Each end of a robot's hollow lift shaft must hold a plain bearing bush. The shaft is a steel tube, 47.63 mm outside and 33.35 ±0.2 inside, 476 mm long, and the flanges of its two bushes must seat 486 mm apart. A bush is 23 mm outside with a 20 mm sleeve, and has a radius of up to 1.5 mm under its 30 mm flange. It bears up to 10 kN across the shaft while the shaft rocks through about 51°. Both bushes must lie in line within their running play. Design the piece between tube and bush; 1,200 a year.

The tube is too wide inside for the bush and too rough to locate it, so an insert fills the gap. It is turned and drilled in one set-up from S355, which welds well to the tube.

The body is 33 mm in diameter, which leaves 0.15 to 0.55 mm in the tube over its whole tolerance. It therefore always slides in, and reaches 30 mm deep, past the end of the bush. A 38 mm collar, 5 mm thick, stops on the tube's end and sets the 486 mm between the flanges. It leaves nearly 5 mm of the tube's end face bare for the weld.

Welding pulls the two ends out of line, and a reamer only follows the hole that it finds. The bore is therefore made 22 mm. After welding it is bored to 22.8 in line with the other end, and then reamed to 23 H7, 24 mm deep. A 1.5 mm chamfer at its mouth clears the radius under the bush's flange.

CAD program (CadQuery, mm):

```python
"""Shaft plug. One is welded by its collar into each end of a lever shaft, and then bored in line and reamed for the bush."""

import cadquery as cq

BUSH_D = 23
LONG_BUSH = 20
BUSH_R = 1.5  # the largest radius under such a flange, and the chamfer that clears it
BUSH_SEAT = LONG_BUSH + 4
PLUG_D, PLUG_BORE, PLUG_L, PLUG_COLLAR = 33, 22, 30, (38, 5)  # turned to leave 0.15 to 0.55 in the tube

PLUG_PROFILE = [(PLUG_D / 2 - 1, -PLUG_L), (PLUG_D / 2, 1 - PLUG_L), (PLUG_D / 2, 0), (PLUG_COLLAR[0] / 2, 0), (PLUG_COLLAR[0] / 2, PLUG_COLLAR[1])]

result = (
    cq.Workplane("XZ")
    .polyline([(0, -PLUG_L), *PLUG_PROFILE, (0, PLUG_COLLAR[1])])
    .close()
    .revolve(360, (0, 0, 0), (0, 1, 0))
    .faces(">Z")
    .workplane(origin=(0, 0, 0))
    .cboreHole(PLUG_BORE, BUSH_D, BUSH_SEAT)
    .faces(">Z")
    .edges(cq.selectors.RadiusNthSelector(0))
    .chamfer(BUSH_R)
)
```
